The pump has six identical non-return valves, each stacked in a pocket of the head. This is the fixed face that the moving disc shuts on. Heights are from the pocket's floor (mm).

- Pocket 18.5 across up to 4, then 20.5; in its floor an 11 hole brings the water
- O-ring 15 x 2, laid on the floor first; the part is then pushed into it and must not cut it
- Disc 14.6 across, flat, closing at 7.2; it can shift 0.4 sideways
- A plastic cage stands on the part at 4.7 and snaps to it with barbs 1.3 high, which reach in to 15.0 across
- With the valve shut, 152 bar presses disc and seat down
- Water up to 60 °C; shuts 1,725 times a minute
- 36,000 a year

A face that is hammered in running water wants stainless steel, so I turn the seat from 304 bar and lap the sealing face last. The bore is 11 mm, like the hole below, which leaves the disc a land 1.8 mm wide.

The foot is 15.3 mm across. In the 18.5 mm pocket that gives the 2 mm ring a 1.6 mm gap, a 20% squeeze. Its end tapers at 20 degrees over 1.2 mm, down to 14.4 mm. That takes off 0.44 mm a side, more than the 0.4 mm squeeze, so no edge meets the rubber on the way in.

The tapered tip carries the pressure: 15.2 x π x 7.21² = 2,480 N on 68 mm², or 36 MPa on the floor.

Above the ring, an 18.4 mm flange centres the seat and ends at 4.7 mm as the cage's ledge. Just over it, a groove 1.5 mm high and 14.8 mm across takes the barbs under a 15.6 mm nose.

The model, in OpenSCAD:

```openscad
// Valve seat.

$fn = 96;

PLAY = 0.05;
THROAT_D = 11;
SEAT_BORE_D = 18.5;
SEAT_FOOT_D = 15.3;
SEAT_FOOT_H = 2.7;
SEAT_FLANGE_H = 4.7;
SEAT_NOSE_D = 15.6;
SEAT_H = 7.2;
// the foot enters its O-ring over this lead-in (ISO 3601-2), its edges rounded by tumbling
SEAT_LEAD_L = 1.2;
SEAT_LEAD_ANGLE = 20;
SNAP_GROOVE_D = 14.8;
SNAP_GROOVE_W = 1.5;

module seat_profile() {
    foot = SEAT_FOOT_D / 2;
    flange = SEAT_BORE_D / 2 - PLAY;
    nose = SEAT_NOSE_D / 2;
    tip = foot - SEAT_LEAD_L * tan(SEAT_LEAD_ANGLE);

    polygon([
        [nose - 0.4, SEAT_H],
        [nose, SEAT_H - 0.6],
        [nose, SEAT_FLANGE_H],
        [flange, SEAT_FLANGE_H],
        [flange, SEAT_FOOT_H],
        [foot, SEAT_FOOT_H],
        [foot, SEAT_LEAD_L],
        [tip, 0],
        [THROAT_D / 2, 0],
        [THROAT_D / 2, SEAT_H]
    ]);
}

// groove that the cage snaps into
module groove_profile() {
    translate([SNAP_GROOVE_D / 2, SEAT_FLANGE_H])
        square([(SEAT_BORE_D - SNAP_GROOVE_D) / 2, SNAP_GROOVE_W]);
}

rotate_extrude()
    difference() {
        seat_profile();
        groove_profile();
    }
```
